In a toy car's battery locker, two supply wires of 1.6 mm diameter run side by side to a switch. This part must hold them, so that a tug of about 20 N on the battery plug does not reach the soldered joints. It hangs from a boss 5.2 mm across, which takes a 2.6 x 8 tapping screw from below. With the screw's axis as datum, the wires cross at 4.4 and 6.2 mm to one side, and the locker's wall stands at 8.0 mm. A rib 2 mm wide, level with the boss's face, runs from the boss to that wall, square to the wires. A plug holder stands 4.3 mm from the axis along the wires. The car is made 50,000 times a year.

The rib already gives one jaw, so this part only has to be the other. It is a small ABS plate, 3.2 mm thick, moulded in a plain two-plate tool with no side cores.

The plate seats flat on the boss. From 3.4 mm out it is stepped down by 1.3 mm, and the 1.6 mm wires lie in that step. Tightening the screw squeezes their insulation by 0.3 mm against the rib. The toe under the wires is still 1.9 mm thick.

The toe ends 7.8 mm from the screw, just short of the locker's wall. The outer wire therefore cannot slip out past the end. The wall also stops the plate after a few degrees if it turns as the screw is driven. For this the toe's two corners are left square. They reach 8.5 mm from the hole's axis, 0.5 mm past the wall, and the hole has 0.2 mm of play round the screw, so they still catch by 0.3 mm. Rounded to 1 mm like the plate's other two, they would reach 8.2 mm, only 0.2 mm past the wall. A corner could then slip by, and the plate's thick part could swing onto the inner wire. The plate is 6.8 mm wide and clears the plug holder by 0.9 mm. The 3 mm hole passes the screw freely. Whether the squeeze holds 20 N is to be tested.

CAD program (OpenSCAD, mm):

```openscad
// Cord grip. Its origin is its screw. Its toe pinches the supply's two wires against a rib, and ends along the locker's wall.

$fn = 96;

DRAFT = 1.0;
CLEAR_D = 3.0;
LOCKER = [26.6, 34.2];
// in the car's own coordinates: the screw at the boss's face, and the wires' y; between them, the plate's thickness and its step
GRIP_AT = [12, 26, 95];
GRIP_T = 3.2;
GRIP_GAP = 1.3;
GRIP_WIRES = [30.4, 32.2];

toe = LOCKER[1] - GRIP_AT[1] - 0.4;
step = GRIP_WIRES[0] - GRIP_AT[1] - 1;
half_width = 3.4;
heel = -4;
corner_r = 1;
eps = 0.001;

// The plate's outline, with each side moved inward.
module outline(inset = 0) {
    x = half_width - inset;
    hull() {
        for (side = [-1, 1])
            translate([side * (x - corner_r), heel + inset + corner_r])
                circle(corner_r);
        // the toe's corners are square, to catch on the locker's wall if the plate turns
        translate([-x, toe - inset - 1])
            square([2 * x, 1]);
    }
}

// The plate, narrowing upward by its draft.
module plate() {
    hull() {
        translate([0, 0, -GRIP_T])
            linear_extrude(eps) outline();
        translate([0, 0, -eps])
            linear_extrude(eps) outline(GRIP_T * tan(DRAFT));
    }
}

// The space over the toe, with a drafted wall at the step.
module toe_pocket() {
    rotate([90, 0, 90])
        linear_extrude(10, center = true)
            polygon([
                [step - eps * tan(DRAFT), eps],
                [step + GRIP_GAP * tan(DRAFT), -GRIP_GAP],
                [toe + 1, -GRIP_GAP],
                [toe + 1, eps]
            ]);
}

difference() {
    plate();
    toe_pocket();
    translate([0, 0, -GRIP_T - 1])
        cylinder(d = CLEAR_D, h = GRIP_T + 2);
}
```
